Grippers bolt to a robot arm through this part, whose outer face follows ISO 9409-1-125-6-M10: six M10 threads and a 10 mm dowel hole on a 125 mm circle, and an 80 mm centring bore. Behind it is the reducer's output, a flat face 140 mm across with a recess 50 mm wide and 5 mm deep, and twelve M8 threads 15 mm deep on a 104 mm circle. It carries 165 kg and a twisting peak of 1,200 N m, a 6 mm gauge pin must find the axis's zero at its rim, and the works need 300 a year.

Everything here is round or on a circle, so the flange is turned, then drilled. I choose 42CrMo4 because grippers are exchanged often and the M10 threads must survive it.

- The disc is 160 mm across and 18 mm thick, so each M10 thread has 18 mm to hold in.
- A spigot 4 mm high enters the reducer's recess with 0.05 mm of play and stops 1 mm short of its floor, so the flat faces meet.
- The twelve M8 screws sit in counterbores 9 mm deep. Their 8 mm heads stay under the tool face, and M8 × 20 screws enter the reducer by 11 mm.
- They are turned by 15° from the tool's threads, which leaves about 6 mm of steel between a counterbore and an M10 hole.
- The peak twist is 1,200 / 0.052 = 23 kN at the screws. Twelve of class 12.9, at about 28 kN each and a friction of 0.12, hold 40 kN.
- A reamed hole in the rim takes the gauge pin.

The model, in CadQuery:

```python
"""Tool flange."""

import math
import cadquery as cq

LEAD = 0.6  # lead-in chamfer
SLIP = 0.05  # a pilot's play, on the diameter
REAMING = 0.2  # what a small reamer takes, on the diameter
PILOT_D, PILOT_H = 50, 4
REDUCER_CIRCLE, REDUCER_CLEAR, REDUCER_HEAD = 52, 9, 14.5
TOOL_D, TOOL_T, TOOL_BORE, TOOL_SINK = 160, 18, 80, 9  # ISO 9409-1-125-6-M10, with its bore of 80 H7
TOOL_CIRCLE, TOOL_THREAD = 62.5, 10
TOOL_DOWEL = (TOOL_CIRCLE * math.cos(math.radians(30)), TOOL_CIRCLE * math.sin(math.radians(30)))
RING_SEAT = 8  # the depth that takes the centring ring
WAY_D = 25
DATUM_D, DATUM_DEPTH = 6, 8

# The half section, as (radius, z); the tool face is z = 0.
pilot, rim, bore, way = (PILOT_D - SLIP) / 2, TOOL_D / 2, TOOL_BORE / 2, WAY_D / 2
back = -TOOL_T - PILOT_H
section = [
    (way + LEAD, back),
    (pilot - LEAD, back),
    (pilot, back + LEAD),
    (pilot, -TOOL_T),
    (rim - LEAD, -TOOL_T),
    (rim, -TOOL_T + LEAD),
    (rim, -LEAD),
    (rim - LEAD, 0),
    (bore + LEAD, 0),
    (bore, -LEAD),
    (bore, -RING_SEAT),
    (way + LEAD, -RING_SEAT),
    (way, -RING_SEAT - LEAD),
    (way, back + LEAD),
]
piece = cq.Workplane("XZ").polyline(section).close().revolve(360, (0, 0, 0), (0, 1, 0))

# tool screws, dowel, and reducer screws with their counterbores
piece = (
    piece.copyWorkplane(cq.Workplane("XY"))
    .polarArray(TOOL_CIRCLE, 0, 360, 6)
    .hole(TOOL_THREAD)
    .copyWorkplane(cq.Workplane("XY"))
    .pushPoints([TOOL_DOWEL])
    .hole(TOOL_THREAD)
    .copyWorkplane(cq.Workplane("XY"))
    .polarArray(REDUCER_CIRCLE, 15, 360, 12)
    .cboreHole(REDUCER_CLEAR, REDUCER_HEAD, TOOL_SINK)
)

# A hole for the pin of a wrist axis's zeroing gauge
r, core, end = DATUM_D / 2, (DATUM_D - REAMING) / 2, DATUM_DEPTH + 0.6
datum = (
    cq.Workplane("XY", origin=(0, TOOL_D / 2, -TOOL_T / 2))
    .polyline([(0, 0), (r, 0), (r, -DATUM_DEPTH), (core, -DATUM_DEPTH), (core, -end), (0, -end - 0.6 * core)])
    .close()
    .revolve(360, (0, 0, 0), (0, 1, 0))
)

result = piece.cut(datum)
```
